A hydraulic ram lifts a scissor table by pushing on a cross beam through a pair of plates, one on each side of the ram's eye. The eye is 12 mm wide on a 16 mm pin, and the plates' inner faces stand 17 mm apart. Along the scissor arm, the beam's middle lies 88 mm from the pin, and 28 mm to one side of it; the beam is a tube that measures 60 mm along the arm and 40 mm across. Each plate takes up to 8 kN, which swings from 42° to 124° off the arm's direction toward the beam as the table rises, and points away from the beam's side. 2,000 plates a year.

The pin stands well clear of the beam, so each plate works as a short bracket in bending. I cut it by laser from 8 mm S355 and let it widen from the pin to about 64 mm at the beam's front face. There 8 kN at the worst angle gives about 500 Nm: 500,000 / 5,530 mm³ = 90 MPa, and roughly 100 MPa with the direct load.

A plate butted against the beam would hang on one short weld. This one is forked and reaches 22 mm over both 40 mm-spaced faces, which gives long welds on two sides. The fork is 40.4 mm wide, so it slides on.

The pin hole is drilled to 16.2 mm before welding, with at least 7 mm of steel round it. A jig pin through both plates keeps the holes in line, and the 0.2 mm takes up what the weld moves.

CAD program (FreeCAD, mm):

```python
"""Ram lug. Forked over the beam"""

import FreeCAD as App
import Part
from FreeCAD import Vector

RAIL = (30, 60, 3, 4.5)
HEAVY = (40, 60, 5, 6)
TUBE_H, END_W = RAIL[1], HEAVY[0]
PIN_OFF = 12  # hinges, pivots and axles lie this far off the middle of their tubes
PLATE_T = 8
EYE_AT = 352
EYE_UP = 40
BEAM_AT = 440
PIN_D = 16
LUG_D = PIN_D + 0.2  # pin holes that are drilled before welding and held in line by the jig


def upright(shape):
    return [e for e in shape.Edges if e.BoundBox.ZLength > PLATE_T / 2]


beam, drop = BEAM_AT - EYE_AT, EYE_UP - PIN_OFF
points = [(-16, -20), (beam - 8, drop - 33), (beam - 8, drop + 28), (beam - 30, drop + 28), (-16, 8)]
outline = Part.makePolygon([Vector(x, y, 0) for x, y in points + points[:1]])
plate = Part.Face(outline).extrude(Vector(0, 0, PLATE_T))
plate = plate.makeFillet(15, [e for e in upright(plate) if e.CenterOfMass.x < -15])

notch_w = END_W + 0.4
notch = Part.makeBox(TUBE_H, notch_w, PLATE_T, Vector(beam - TUBE_H / 2, drop - notch_w / 2, 0))
notch = notch.makeFillet(4, upright(notch))
pin_hole = Part.makeCylinder(LUG_D / 2, PLATE_T)

result = plate.cut(notch).cut(pin_hole)
Part.show(result)
```
